Design the left main rail of a tracked mower's frame; 300 are needed a year. Measured from its rear end and down from its top face, it carries two 16 mm pins for the deck's lifting cranks, at 103 and 406 mm along and 24 down, with up to 1.5 kN each. A 25 mm threaded boss at 437 along and 40 down holds a dozer arm whose middle runs 5 mm outside the rail, and takes 4.4 kN. At the front the rail meets a cross tube 30 wide and 80 high, whose front face is at 483. A side plate is welded to its outer face over the first 324 mm. The cranks' faces lie 39 mm inboard of that plate, and the deck rises to 85 mm below the rail's top. It works outdoors in wet grass.

The cranks leave 39 mm of width and the deck 85 mm of height, so a 30 × 80 tube fits and matches the cross tube. That lets the two meeting ends be sawn at 45 degrees and welded as a closed corner.

I take S235 with a 3 mm wall. The hardest spot is the dozer boss. Its load acts 33.5 mm from the inner wall's middle, and the walls are 27 mm apart, so the outer wall carries 4,400 × 33.5/27 = 5.5 kN. Over 25 × 3 mm that is 73 MPa, well below yield.

All three holes go through both walls, so that each pin or boss is held at two places and can't tilt. About 14 mm of metal stays between the front crank's hole and the boss. The rail is sawn to length and drilled in a jig, since the pivots must line up with those on the other side.

CAD program (CadQuery, mm):

```python
"""Left rail."""

import cadquery as cq

RAIL_W, RAIL_H, RAIL_WALL, RAIL_R = 30, 80, 3, 4
RAIL_TOP = 328
RAIL_REAR = -118
FRAME_FRONT = 365
RAIL_Z = RAIL_TOP - RAIL_H / 2
FRONT_TUBE_X = FRAME_FRONT - RAIL_W / 2
FRONT_PIVOT, REAR_PIVOT = (288, 304), (-15, 304)
PIVOT_D = 16
DOZER_PIVOT = (319, 288)
BOSS_D = 25


def make_right_rail():
    """Origin on the tube's axis, 118 ahead of its rear end and 40 below its top face; X points forward.
    The heights in the constants count from the ground. The front end is mitred."""
    section = cq.Workplane("YZ").workplane(offset=RAIL_REAR)
    length = FRAME_FRONT - RAIL_REAR
    bore = (
        section.rect(RAIL_W - 2 * RAIL_WALL, RAIL_H - 2 * RAIL_WALL)
        .extrude(length)
        .edges("|X")
        .fillet(RAIL_R - RAIL_WALL)
    )
    rail = section.rect(RAIL_W, RAIL_H).extrude(length).edges("|X").fillet(RAIL_R).cut(bore)
    mitre = (
        cq.Workplane("XY")
        .polyline([
            (FRONT_TUBE_X - RAIL_W, RAIL_W),
            (FRONT_TUBE_X + RAIL_W, -RAIL_W),
            (FRONT_TUBE_X + RAIL_W, RAIL_W),
        ])
        .close()
        .extrude(RAIL_H, both=True)
    )
    rail = rail.cut(mitre)
    for (x, z), d in ((FRONT_PIVOT, PIVOT_D), (REAR_PIVOT, PIVOT_D), (DOZER_PIVOT, BOSS_D)):
        rail = rail.cut(
            cq.Workplane("XZ").center(x, z - RAIL_Z).circle(d / 2).extrude(RAIL_W, both=True)
        )
    return rail


result = make_right_rail().mirror("XZ")
```
